- This part couples a gearmotor's shaft to the upper ear of a swinging frame.
- Datum: z = 0 on the ear's top face, on the shaft's axis.
- Shaft: 6 mm, pointing down, with a flat that leaves 5.5 mm. Its tip is at z = 1, and the flat runs from there to z = 13.
- The gearbox's fixed boss, 12 mm across, begins at z = 16.
- Ear: 2 mm aluminium, 30 mm wide, with no hole on the axis. It can be drilled to suit, and is reached from below.
- Torque: 1.05 N m, reversing at every stroke, about every 3 seconds.
- The frame must come off the shaft with hand tools.
- Number needed: 60 a year.

Reversing torque punishes a loose fit, so the bore is reamed to 6 H7 and an M4 set screw bears on the shaft's flat. It sits at z = 7, the middle of the flat. The hub is 14 mm tall, which leaves 2 mm under the gearbox's boss and takes in 13 mm of shaft.

Three M3 screws come up through the ear. On a 12.5 mm circle each carries 1.05 / 0.00625 / 3 = 56 N. That circle lies midway between the bore and the 19 mm outside, so 1.75 mm of wall remains on both sides of every thread. The set screw's hole enters between two of them, 60 degrees from each.

I turn it from C360 brass, which cuts and taps cleanly, then drill and tap the holes in a jig. The ends of the bore and the outside get 0.4 mm chamfers.

The part in build123d (millimetres):

```python
"""Hub. Bore 6 H7 for the motor's D shaft."""

from build123d import *

SHAFT_D = 6
HUB_D, HUB_H, HUB_RING, HUB_EDGE = 19, 14, 12.5, 0.4
HUB_HOLES = [Vector(HUB_RING / 2, 0).rotate(Axis.Z, a) for a in (30, 150, 270)]
SET_TURN = 210
SET_Z = 7
ON = (Align.CENTER, Align.CENTER, Align.MIN)

with BuildPart() as hub:
    Cylinder(HUB_D / 2, HUB_H, align=ON)
    Hole(SHAFT_D / 2)
    chamfer(hub.edges().filter_by(GeomType.CIRCLE), HUB_EDGE)
    with Locations(*HUB_HOLES):
        Hole(3 / 2)  # M3
    with Locations(Pos(0, 0, SET_Z) * Rot(0, 0, SET_TURN) * Rot(0, 90, 0)):
        Cylinder(4 / 2, HUB_D, align=ON, mode=Mode.SUBTRACT)  # M4

result = hub.part
```
